Eighty caps a year close the pilot ends of miniature gas valves worn on the arm, where sweat reaches them. Each sits on a valve body 20 mm across with a flat 9.5 mm from its axis, and clamps the rim of a rolling diaphragm, 11.8 mm across, that stands 0.2 mm proud of the body. The diaphragm's crown is 7.8 mm across and rises 1.3 mm above the body's face at rest. Pilot gas at 0.8 MPa must reach the whole crown from an M3 barb fitting on the same side as the flat. Two M2 cap screws, 7.5 mm either side of the axis and square to the barb's direction, pass through the cap and the body. The next component is 4.6 mm above the body's face.

Height is the problem, because an M3 port has to enter sideways under a 4.6 mm ceiling. I make the cap 4.4 mm tall only along a 7 mm wide boss, which leaves 0.7 mm of metal above and below the thread. The rest is a 2.2 mm flange, so the 2 mm high screw heads stay below the boss.

The cap is turned from 6061 bar, with the boss and flat milled and the whole anodised against sweat. A pocket 9.2 mm across and 1.3 mm deep takes the diaphragm's crown, and the flat face around it clamps the rim.

At rest the crown touches the pocket's floor and could blind a plain hole. The 1 mm gas passage therefore runs along the floor and breaks into it as a shallow groove almost to the axis. The thinnest roof is 0.9 mm and sees about 16 MPa at full pressure.

The part in CadQuery (millimetres):

```python
"""Valve cap. The pilot's passage runs along its floor, so the gas reaches all of the diaphragm's crown."""

import cadquery as cq

EDGE = 0.3  # lead-in on turned edges
PITCH = {2: 0.4, 2.5: 0.45, 3: 0.5}
VALVE_D = 20
VALVE_FLAT = 9.5
VALVE_L = 8.6
PASSAGE_D = 1
PASSAGE_OFF = 0.7
STEM_TOP = 9.5
SLEEVE_BORE = 10
SLEEVE_T = 0.4
CAP_T, CAP_FLANGE, CAP_BOSS_W, VALVE_SCREW_R = 4.4, 2.2, 7, 7.5
BARB_THREAD = 2.5

VALVE_SCREWS = [(VALVE_SCREW_R, 0), (-VALVE_SCREW_R, 0)]


def barb_seat(z):
    """An M3 thread in the flat, with a flat-bottomed tapping hole."""
    seat = cq.Workplane("XZ", origin=(0, VALVE_FLAT, z))
    thread = seat.circle(3 / 2).extrude(BARB_THREAD + 0.75)
    return thread.union(seat.circle((3 - PITCH[3]) / 2).extrude(BARB_THREAD + 1.5))


def passage(z):
    """A drilled passage from the flat to the axis."""
    depth = VALVE_FLAT - 0.5
    return (
        cq.Workplane("YZ", origin=(0, VALVE_FLAT, z))
        .polyline([(0, 0), (0, PASSAGE_D / 2), (-depth, PASSAGE_D / 2), (-depth - 0.3 * PASSAGE_D, 0)])
        .close()
        .revolve(360, (0, 0), (1, 0))
    )


CAP_ROOM, CAP_BORE, CAP_BOSS_FROM = STEM_TOP + SLEEVE_T - VALVE_L, SLEEVE_BORE - 2 * SLEEVE_T, -1
CAP_BOSS_Y = VALVE_D / 4 + 1

# turned blank, with the diaphragm's room in its underside
cap = cq.Workplane("XY").circle(VALVE_D / 2).extrude(CAP_T).edges("%CIRCLE").chamfer(EDGE)
cap = cap.cut(cq.Workplane("XY").circle(CAP_BORE / 2).extrude(CAP_ROOM))

# flange around the boss
cap = cap.cut(
    cq.Workplane("XY", origin=(0, 0, CAP_FLANGE))
    .circle(VALVE_D)
    .moveTo(0, CAP_BOSS_Y)
    .slot2D(2 * (CAP_BOSS_Y - CAP_BOSS_FROM), CAP_BOSS_W, 90)
    .extrude(CAP_T)
)

# flat
cap = cap.cut(cq.Workplane("XZ", origin=(0, VALVE_FLAT, 0)).rect(2 * VALVE_D, 2 * VALVE_D).extrude(-VALVE_D))

# port and screw holes
cap = cap.cut(barb_seat(CAP_T / 2)).cut(passage(CAP_T / 2 - PASSAGE_OFF))
cap = cap.cut(
    cq.Workplane("XY", origin=(0, 0, CAP_FLANGE)).pushPoints(VALVE_SCREWS).circle(2.2 / 2).extrude(-(CAP_FLANGE + 0.5))
)

result = cap
```
